- Connects grippers to the last, vertical axis of a palletizing robot.
- Gripper side, to ISO 9409-1-160: eleven M12 threads and one 12 mm pin hole on circle 160, pilot 100 mm.
- Robot side: a reducer's output face, 165 mm across, with twelve M10 threads on circle 128.
- The reducer's case surrounds it with a 203 mm bore, from 10 below the output face to 7 above.
- A zeroing gauge's pin reaches in to radius 100 at the level of the output face. It must find one angle there: the one at which the pin hole is on the far side of the axis, 180° from the gauge.
- Hoses come down a 60 mm tube in the middle.
- Load: 470 kg hanging, torque up to 4.5 kN m.
- Grippers are changed often; washing, 0 to 55 °C.
- 400 a year.

Frequent gripper changes wear threads, so the flange is tempered 42CrMo4. It is a round plate with holes: turned, drilled and nickel-plated against washing.

Twelve M10 screws of class 12.9 hold it. At about 52 kN each and a friction of 0.12 they grip 12 x 52 x 0.12 x 0.064 = 4.8 kN m, just over the torque. Their heads sink 11 mm into the gripper's face, which leaves 11 mm of steel under them in a 22 mm plate. The screws stand 15° off the M12 threads, so about 10 mm of steel stays between head and thread.

The M12 threads are 15 mm deep, and their drill tips end 0.9 mm below the back, so they stay blind.

A rim rises 5 mm round the output and centres on its 165 mm. At 200 mm outside it clears the case by 1.5. A vertical V of 120° is milled in its edge: the gauge's pin drops into it at zero.

The 62 mm bore lets hoses pass without an edge in their way.

CAD program (build123d, mm):

```python
"""Tool flange. Z points up from the gripper's side at z = 0; the reducer's output face lies at z = 22."""

import math
from collections import namedtuple
from build123d import *

ZEROING = dict(A1=0, A2=-90, A3=90, A5=0, A6=0)  # where each gauge's pin rides through the bottom of its notch
NOTCH_ANGLE, NOTCH_DEEP, NOTCH_LONG = 120, 1.5, 16  # a milled V across the pin's way
STOCK = 3  # machining stock on castings
LEAD_IN = 1  # chamfer at pilots
EDGE_BREAK = 0.5
MILL_D = 19.05  # the end mill that cuts the castings
PITCH = {3: 0.5, 4: 0.7, 5: 0.8, 6: 1, 8: 1.25, 10: 1.5, 12: 1.75, 16: 2, 20: 2.5, 24: 3}
CLEARANCE = {3: 3.4, 4: 4.5, 5: 5.5, 6: 6.6, 8: 9, 10: 11, 12: 13.5, 16: 17.5, 20: 22, 24: 25}
Reducer = namedtuple("Reducer", "flange body carrier length ring case_screws out_screws input_d ratio")
A6_REDUCER = Reducer(250, 195, 165, 96, (-10, 38), (226, 12, 10, 65), (128, 12, 10, 25), 84, 36)
FLANGE_THICK = 22
FLANGE_D, FLANGE_CIRCLE, FLANGE_PILOT, FLANGE_PIN, FLANGE_BORE = 200, 160, 100, 12, 62


def polar(r, angle, centre=(0, 0)):
    return centre[0] + r * math.cos(math.radians(angle)), centre[1] + r * math.sin(math.radians(angle))


def facing(at, normal, x=None):
    """A place whose Z points along normal."""
    return Plane(at, x_dir=x, z_dir=normal).location


HERE, FLIP, SIDE = Location(), Rot(180, 0, 0), Plane.XZ.location


def corners(points):
    """For each corner (x, y, radius): where its rounding starts, its middle and its end; a sharp corner is one point."""
    out = []
    for before, here, after in zip([points[-1], *points], points, [*points[1:], points[0]]):
        p = Vector(*here[:2])
        if len(here) == 2:
            out.append([p])
            continue
        a, b = (Vector(*before[:2]) - p).normalized(), (Vector(*after[:2]) - p).normalized()
        half = math.acos(a.dot(b)) / 2
        leg = here[2] / math.tan(half)
        out.append([p + a * leg, p + (a + b).normalized() * (here[2] / math.sin(half) - here[2]), p + b * leg])
    return out


def profile(points):
    """A face inside the corners (x, y) or (x, y, radius)."""
    spots = corners(points)
    arcs = [Edge.make_three_point_arc(*s) for s in spots if len(s) == 3]
    lines = [Edge.make_line(a[-1], b[0]) for a, b in zip(spots, [*spots[1:], spots[0]]) if (a[-1] - b[0]).length > 1e-6]
    return Face(Wire(arcs + lines))


def oblong(w, h, r=0, centre=(0, 0)):
    return [(centre[0] + i * w / 2, centre[1] + j * h / 2, r)[:3 if r else 2] for i, j in ((1, -1), (1, 1), (-1, 1), (-1, -1))]


def turned(points, at=HERE):
    """A revolve of the corners (r, z) about Z."""
    return Solid.revolve(profile(points).moved(SIDE), 360, Axis.Z).moved(at)


def slab(points, z0, z1, at=HERE):
    """An extrusion of the corners (x, y) from z0 to z1."""
    return Solid.extrude(profile(points).moved(Pos(0, 0, z0)), (0, 0, z1 - z0)).moved(at)


def round_about(circle, count, start=0):
    return [Pos(*polar(circle / 2, start + 360 * k / count)) for k in range(count)]


Drilling = namedtuple("Drilling", "at d depth tap tap_depth pitch flat chamfer", defaults=(0, 0, 0, False, 0))
Seat = namedtuple("Seat", "at d inner high pilot", defaults=(0, STOCK + 1, False))
Land = namedtuple("Land", "at w h high", defaults=(STOCK + 1,))  # an oblong seat
Notch = namedtuple("Notch", "at long", defaults=(NOTCH_LONG,))  # a V along X


def tapped(at, size, deep, pitch=0, drill_depth=0):
    lead = pitch or PITCH[size]
    return Drilling(at, round(size - lead + 0.01, 1), drill_depth or deep + 3 * lead, size, deep, pitch)


def through(at, size, deep):
    return Drilling(at, CLEARANCE[size], deep)


def spot_face(at, d, high=STOCK + 1):
    return Drilling(at * Pos(0, 0, high), d, high, flat=True)


def chamfered(holes):
    return [hole._replace(chamfer=EDGE_BREAK) for hole in holes]


def cutter(feature):
    """What a drilling, a seat, a land or a notch takes away."""
    if isinstance(feature, Notch):
        r, half = (NOTCH_DEEP + 1) * math.tan(math.radians(NOTCH_ANGLE / 2)), feature.long / 2
        ends = [turned([(0, -NOTCH_DEEP), (r, 1), (0, 1)], feature.at * Pos(x, 0) * Rot(0, 0, 90)) for x in (-half, half)]
        return slab([(0, -NOTCH_DEEP), (r, 1), (-r, 1)], -half, half, feature.at * ALONG_X) + ends
    if isinstance(feature, Land):
        return slab(oblong(feature.w, feature.h, MILL_D / 2), 0, feature.high, feature.at)
    r = feature.d / 2
    if isinstance(feature, Seat):
        top = [(r, feature.high - LEAD_IN), (r + LEAD_IN + 0.5, feature.high + 0.5)] if feature.pilot else [(r, feature.high)]
        return turned([(feature.inner / 2, 0), (r, 0), *top, (feature.inner / 2, top[-1][1])], feature.at)
    wide, c = feature.tap / 2 or r, feature.chamfer
    mouth = [(wide + c + 1, 1), (wide, -c)] if c else [(wide, 1)]
    mouth += [(wide, -feature.tap_depth), (r, -feature.tap_depth)] * bool(feature.tap)
    return turned([(0, 1), *mouth, (r, -feature.depth), (0, -feature.depth - (0 if feature.flat else 0.6 * r))], feature.at)


def machine(*groups):
    """Cuts lists of seats and drillings from the part that is being built."""
    for group in groups:
        add([cutter(feature) for feature in group], mode=Mode.SUBTRACT, clean=False)


ALONG_X = Plane.YZ.location


def up(z):
    return Pos(0, 0, z)


def down(z):
    return Pos(0, 0, z) * FLIP


def output_holes(reducer):
    """Twelve screws are evenly spaced; eighteen stand in three groups between the crankshafts."""
    circle, count = reducer.out_screws[:2]
    if count == 12:
        return round_about(circle, count, 15)
    return [Pos(*polar(circle / 2, 120 * group + 25 + 14 * k)) for group in range(3) for k in range(6)]


A6_GAUGE = facing((-A6_REDUCER.flange / 2, 0, 0), (-1, 0, 0), (0, 0, 1))
GAUGE_REACH = dict(A1=151, A2=36, A3=93, A5=168, A6=25)
A6_NOTCH = Notch(Rot(0, 0, -ZEROING["A6"]) * up(FLANGE_THICK) * A6_GAUGE * up(-GAUGE_REACH["A6"]))


def revolved(outside, inside=None):
    """A turned piece from its outer and inner profile (r, z), each with z rising."""
    return turned(outside + (inside[::-1] if inside else [(0, outside[-1][1]), (0, outside[0][1])]))


FLANGE = ([(FLANGE_D / 2 - 1, 0), (FLANGE_D / 2, 1), (FLANGE_D / 2, FLANGE_THICK + 4), (FLANGE_D / 2 - 1, FLANGE_THICK + 5)],
          [(FLANGE_PILOT / 2 + 1, 0), (FLANGE_PILOT / 2, 1), (FLANGE_PILOT / 2, 8), (FLANGE_BORE / 2 + 1, 8), (FLANGE_BORE / 2, 9), (FLANGE_BORE / 2, FLANGE_THICK),
           (A6_REDUCER.carrier / 2, FLANGE_THICK), (A6_REDUCER.carrier / 2, FLANGE_THICK + 4), (A6_REDUCER.carrier / 2 + 1, FLANGE_THICK + 5)])
FLANGE_SCREWS = [p * down(11) for p in output_holes(A6_REDUCER)]


def flange_holes():
    pin, *screws = [p * FLIP for p in round_about(FLANGE_CIRCLE, 12)]
    return [chamfered(spot_face(p, 17.5, 11) for p in FLANGE_SCREWS), [through(p, 10, 12) for p in FLANGE_SCREWS],
            chamfered(tapped(p, 12, 15, drill_depth=18) for p in screws), chamfered([Drilling(pin, FLANGE_PIN, 14)])]


with BuildPart() as flange:
    add(revolved(*FLANGE))
    machine(*flange_holes(), [A6_NOTCH])

result = flange.part
```
